- Job: holds two upright frame plates of a robot's sack gripper parallel, so that the jaw pivots bored through both stay in line.
- The plates are aluminium, 15 mm thick, with 59 mm between their facing sides.
- At the spacer's axis each plate has a reamed 10 mm hole. The nearest plate edge is 17 mm from that axis.
- A fitted screw comes through each plate from outside: shoulder 10 mm in diameter and 20 long, then an M8 thread 13 long. It must locate the plate as well as hold it.
- Each screw clamps with about 11 kN.
- Surroundings: cement dust, indoors.
- 48 a year.

The length is settled by the gap: 59 mm, faced square at both ends, because these faces set the plates parallel. I take bright stainless bar of 20 mm, which needs no turning on its outside and no plating against the dust.

Each screw's shoulder reaches 5 mm past its plate. So each end is reamed to 10 mm for a depth of 6, which locates the plate and leaves 1 mm under the shoulder. Beyond that comes the M8 thread. The two drilled holes are about 25 mm deep each and leave 9 mm of solid bar between them.

The 20 mm diameter leaves a 5 mm wall round the reamed seat and stays inside the plate's edge. Between the chamfers the end face has about 188 mm², so 11 kN presses on the aluminium with 58 MPa, which it bears easily.

The part in OpenSCAD (millimetres):

```openscad
// Portal spacer.

$fn = 96;
eps = 0.01;

PITCH = 1.25;
CORE = 6.8;  // tap drill
LEAD_IN = 0.5;
SHOULDER_THREAD = [8, 13];  // thread, its length
SHOULDER_ROOM = 1;
REAM_STOCK = 0.3;
FRAME_BOLT = [10, 20];
PORTAL_T = 15;
PORTAL_GAP = 59;
SPACER_D = 20;

// How deep the tap drill goes for a blind thread.
function drill_depth(thread) = thread + 3 * PITCH;

// How deep the seat for a shoulder screw is reamed, drilled and tapped, under a plate so thick.
function seat_depths(bolt, grip) = [
    bolt[1] - grip + SHOULDER_ROOM,
    bolt[1] - grip + 2 * SHOULDER_ROOM,
    bolt[1] - grip + SHOULDER_THREAD[1] + 2 * SHOULDER_ROOM
];

// A blind hole with its drill point, down from z = 0.
module drilled(d, depth) {
    rotate_extrude()
        polygon([
            [0, -depth - d / 2 / tan(70)],
            [d / 2, -depth],
            [d / 2, eps],
            [0, eps]
        ]);
}

// A blind tapped hole.
module tapped(d, thread) {
    pocket(d, thread);
    drilled(CORE, drill_depth(thread));
}

module pocket(d, depth) {
    translate([0, 0, -depth])
        cylinder(d = d, h = depth + eps);
}

// Chamfers the mouth of a bore.
module lead_in(d) {
    translate([0, 0, -LEAD_IN])
        cylinder(r1 = d / 2, r2 = d / 2 + LEAD_IN + eps, h = LEAD_IN + eps);
}

// The seat for a shoulder screw.
module shoulder_seat(bolt, grip) {
    d = bolt[0];
    depths = seat_depths(bolt, grip);
    tapped(SHOULDER_THREAD[0], depths[2]);
    pocket(d - REAM_STOCK, depths[1]);
    pocket(d, depths[0]);
    lead_in(d);
}

module plain_pin(d, length, edge) {
    rotate_extrude()
        polygon([
            [0, 0],
            [d / 2 - edge, 0],
            [d / 2, edge],
            [d / 2, length - edge],
            [d / 2 - edge, length],
            [0, length]
        ]);
}

difference() {
    plain_pin(SPACER_D, PORTAL_GAP, LEAD_IN);
    rotate([180, 0, 0])
        shoulder_seat(FRAME_BOLT, PORTAL_T);
    translate([0, 0, PORTAL_GAP])
        shoulder_seat(FRAME_BOLT, PORTAL_T);
}
```
